- The back half of a cover over a scooter's height latch. It keeps fingers and dirt out and carries no riding load.
- Datum: the cover's lower edge, on the stem's axis.
- It encloses a bush 36.4 mm across up to 32.5 mm, tapering to 30.4 mm from 35 mm upward. Flanges on the bush limit the cover to 84 mm in height.
- The bush has a 6.2 mm hole facing rearward, 10 mm up.
- Four pin heads, 7 mm across, stand 2.4 mm proud of the bush: one on its left and one on its right, at 9 mm and again at 21 mm up. The joint plane between the cover's halves runs through their middles.
- The front half meets it on the plane through the axis. The outline there is 39 mm wide at the foot, about 49 mm at mid-height and 34 mm at the top. The front half can take two screws, 42 mm up and 19.6 mm to each side.
- Outdoors, with knocks when the scooter falls; 60,000 a year.

With no load to carry, this is a thin shell that must look clean and survive a fall. I mould it in ABS with a 2.2 mm wall, drawn straight off the joint plane.

The ends are bored to 36.6 and 30.6 mm, 0.1 mm clear of the bush all round, so the shell sits between the flanges without squeezing the bush. The two lower pin heads reach 20.6 mm from the axis, and so would the inside of a plain wall beside them. A round relief on each side, which tapers from 8 mm across at the bush to 5 mm at its floor, clears each head by 0.5 mm at its crown and leaves some 1.3 mm of wall. The front half covers the other half of these heads, so I ask its designer for the same reliefs. A 6 mm peg enters the bush's rear hole by almost 3 mm. It fixes the half's height and stops it turning. A solid peg would be too thick for a 2.2 mm wall and leave a sink mark on the outside, so a 3.6 mm hole cores it from its tip to the wall. That leaves 1.2 mm all round, little more than half the wall.

The screws go in from this side, which keeps the front free of them. Each has a boss with a well for the head, which narrows to 5.9 mm at the seat, and a 3.3 mm clearance hole. The head can itself be 5.6 mm across, so a well 0.3 mm narrower would leave it no room. The boss keeps 1 mm of wall round the well. The head seats 3 mm behind the joint, so a short 2.9 x 9.5 mm tapping screw reaches the front half.

The part in FreeCAD (millimetres):

```python
"""Housing rear."""

import math
import FreeCAD as App
import Part
from FreeCAD import Vector

DRAFT = 0.55
SIDES = (1, -1)
OUTER_D = 30
HOUSING_H = 84
HOUSING_T = 2.2
SOCKET = 29.5
PEG_Z = 10
PEG_D = 6
HOUSING = [(0, 19.5, 19.5), (2, 22, 21), (8, 23, 21.5), (22, 24.2, 22), (42, 24.8, 22), (62, 23.8, 21.5),
           (78, 22.4, 20), (82, 20.5, 18.5), (HOUSING_H, 16.8, 16.3)]  # z, half width, depth
HOUSING_SCREWS = [(s * 19.6, 42) for s in SIDES]
BUSH_LOW_R = 18.2
BUSH_TOP_R = 15.2
BUSH_PIN_Z = 9  # the lower pin on each side


def post(x, z, d, y0, y1, draft=DRAFT):
    """A boss or cored hole, d across at y0, that narrows toward y1, below it."""
    length = y0 - y1
    end_r = d / 2 - length * math.tan(math.radians(draft))
    return Part.makeCone(d / 2, end_r, length, Vector(x, y0, z), Vector(0, -1, 0))


def housing_body(wall=0, count=22):
    """A smooth body along z; with wall, the room in it."""
    rows = HOUSING
    for _ in range(6):
        rows = [rows[0], *([u + t * (v - u) for u, v in zip(a, b)] for a, b in zip(rows, rows[1:]) for t in (.25, .75)), rows[-1]]
    inside = [r for r in rows if rows[0][0] + wall <= r[0] <= rows[-1][0] - wall]
    run = [0]
    for a, b in zip(inside, inside[1:]):
        run.append(run[-1] + math.dist(a, b))
    mid, k = -2 - wall / 2, .6
    sections = []
    for i in range(count):
        s = min(zip(run, inside), key=lambda p: abs(p[0] - run[-1] * i / (count - 1)))[1][0]
        near = [(r, math.sqrt(wall ** 2 - (r[0] - s) ** 2)) for r in rows if abs(r[0] - s) <= wall]
        a, end = min(r[1] - w for r, w in near), min(r[2] - w for r, w in near)
        lean = 0.02 * (end - mid)
        edges = [Part.LineSegment(Vector(-a, mid, s), Vector(a, mid, s)).toShape()]
        for x in SIDES:
            curve = Part.BezierCurve()
            curve.setPoles([
                Vector(x * a, mid, s),
                Vector(x * (a - lean), mid + k * (end - mid), s),
                Vector(x * k * a, end, s),
                Vector(0, end, s),
            ])
            edges.append(curve.toShape())
        sections.append(Part.Wire(edges))
    return Part.makeLoft(sections, True, False, False, 8)


half = housing_body().cut(housing_body(HOUSING_T))

boss_limit = housing_body(HOUSING_T / 2)
for x, z in HOUSING_SCREWS:
    boss = post(x, z, 8.3, 22, -1)
    # turn the seam outward, where the wall buries it
    boss.rotate(Vector(x, 0, z), Vector(0, 1, 0), -90 if x > 0 else 90)
    half = (
        half.fuse(boss.common(boss_limit))
        .cut(post(x, z, 6.3, 22, 3))
        .cut(post(x, z, 3.3, 4, -1, 1))
    )

bush = Part.makeCylinder(BUSH_LOW_R + 0.1, SOCKET + 1, Vector(0, 0, -1)).fuse(
    Part.makeCylinder(BUSH_TOP_R + 0.1, HOUSING_H + 1 - SOCKET, Vector(0, 0, SOCKET))
)
half = half.cut(bush)

for s in SIDES:  # reliefs for the lower pin heads
    half = half.cut(Part.makeCone(4, 2.5, 2.9, Vector(s * BUSH_LOW_R, 0, BUSH_PIN_Z), Vector(s, 0, 0)))

half = half.fuse(post(0, PEG_Z, PEG_D + 0.1, 20.5, OUTER_D / 2 + 0.4))  # locates the half on the bush
half = half.cut(post(0, PEG_Z, 3.5, 19.3, OUTER_D / 2, -DRAFT))  # cored against a sink mark; widens toward the tip

less = 30 * math.tan(math.radians(0.7))  # on each side
envelope = Part.makeWedge(
    -30, 0, 0.05, 0.05 + less, -30 + less,
    30, 30, HOUSING_H - 0.05, HOUSING_H - 0.05 - less, 30 - less,
)
result = half.common(envelope)
Part.show(result)
```
